Hoses and cables run through a robot's hollow forearm joint, which turns 200° each way. They rub on steel steps and on a ring of screw heads. Give them a smooth way through, at least 45 mm wide, that a fitter can put in and pull out from the rear without tools.

Count from the rear end face of the steel tube, which is 90 mm outside. The bore is 80 mm for the first 77 mm. There eight 10 mm screw heads stand on a 67 mm circle. After that it is 56 mm, then 54 mm from 97 to 146 mm, where that steel ends with a 0.5 mm chamfer. Beyond it the passage is 56 mm again, to 167 mm. The rear end is open, and the lines enter it at a slant. The joint is dry inside. Yearly need: 1,500.

Acetal slides well against hose jackets and bends without cracking, so the liner can be its own fastener. It is turned from tube.

The tightest place is the 54 mm bore. A tube 53.8 mm outside and 48 mm inside passes it and leaves a 2.9 mm wall. It also clears the screw heads, which begin at 28.5 mm radius, by 1.6 mm.

At the far end a 54.9 mm bead snaps behind the steel's edge. Eight slits, 5 mm wide and 28 mm long, make fingers that need to give only 0.45 mm each; that strains them by less than half a percent. At the rear an 86 mm flange stops against the tube's face, and a 79.8 mm collar centres it in the 80 mm bore. The mouth flares by 6 mm, as the lines come in at a slant there.

The part in FreeCAD (millimetres):

```python
"""J4 liner. z runs forward along the joint's axis, and the rear end face of the steel tube lies at z = 60."""

import FreeCAD as App
import Part
from FreeCAD import Vector


class Turned:
    """A turned piece from z = start: (diameter, z at which it ends) outside and inside; flare widens the bore's first mouth."""

    def __init__(self, start, outside, inside, flare=0):
        self.start = start
        self.outside = outside
        self.inside = inside
        self.flare = flare


LEAD_IN = 0.5
RING_GROOVE = (2.8, 1.5)  # for O-rings of 2 mm cord, squeezed by a quarter
RING_GAP = RING_GROOVE[1]
HEAD_X = (75, 150, 200)  # rear face, crease, front face
REAR_COVER_T = 15
SPINDLE_END = 206
J4_PASSAGE = 56
J4_WEB = 145
J4_SLEEVE = Turned(HEAD_X[0] - REAR_COVER_T, [(90, J4_WEB - RING_GAP), (84, J4_WEB)], [(80, 137), (J4_PASSAGE, J4_WEB)])
SLITS, SLIT_W, SLIT_L = 8, 5, 28  # a liner's end is slit into fingers, whose bead snaps in and out with some 60 N
J4_LINER = Turned(J4_SLEEVE.start - 4, [(86, J4_SLEEVE.start), (79.8, J4_SLEEVE.start + 6), (53.8, SPINDLE_END - 0.1), (54.9, SPINDLE_END + 4)], [(48, SPINDLE_END + 4)], flare=6)


def stepped(start, steps, outward):
    """The (radius, z) line along turned steps, with a lead-in on every standing edge."""
    line, radii = [], [d / 2 for d, z in steps]
    for k, (r, z0, z1) in enumerate(zip(radii, [start] + [z for d, z in steps], [z for d, z in steps])):
        first = k == 0 or (r - radii[k - 1]) * outward > LEAD_IN
        last = k == len(steps) - 1 or (r - radii[k + 1]) * outward > LEAD_IN
        line += [(r - outward * LEAD_IN, z0), (r, z0 + LEAD_IN)] if first else [(r, z0)]
        line += [(r, z1 - LEAD_IN), (r - outward * LEAD_IN, z1)] if last else [(r, z1)]
    return line


def turn(piece):
    """Revolves a turned piece's section."""
    inside = stepped(piece.start, piece.inside, -1)
    if piece.flare:
        inside[:2] = [(inside[1][0] + piece.flare, piece.start), (inside[1][0], piece.start + piece.flare)]
    points = [Vector(r, 0, z) for r, z in stepped(piece.start, piece.outside, 1) + inside[::-1]]
    face = Part.Face(Part.makePolygon(points + points[:1]))
    return face.revolve(Vector(0, 0, 0), Vector(0, 0, 1), 360)


section = J4_LINER

bore, end = section.inside[-1]
liner = turn(section)
slit = Part.makeBox(12, SLIT_W, SLIT_L, Vector(bore / 2 - 6, -SLIT_W / 2, end - SLIT_L))
for k in range(SLITS):
    liner = liner.cut(slit.rotated(Vector(0, 0, 0), Vector(0, 0, 1), k * 360 / SLITS))

result = liner
Part.show(result)
```
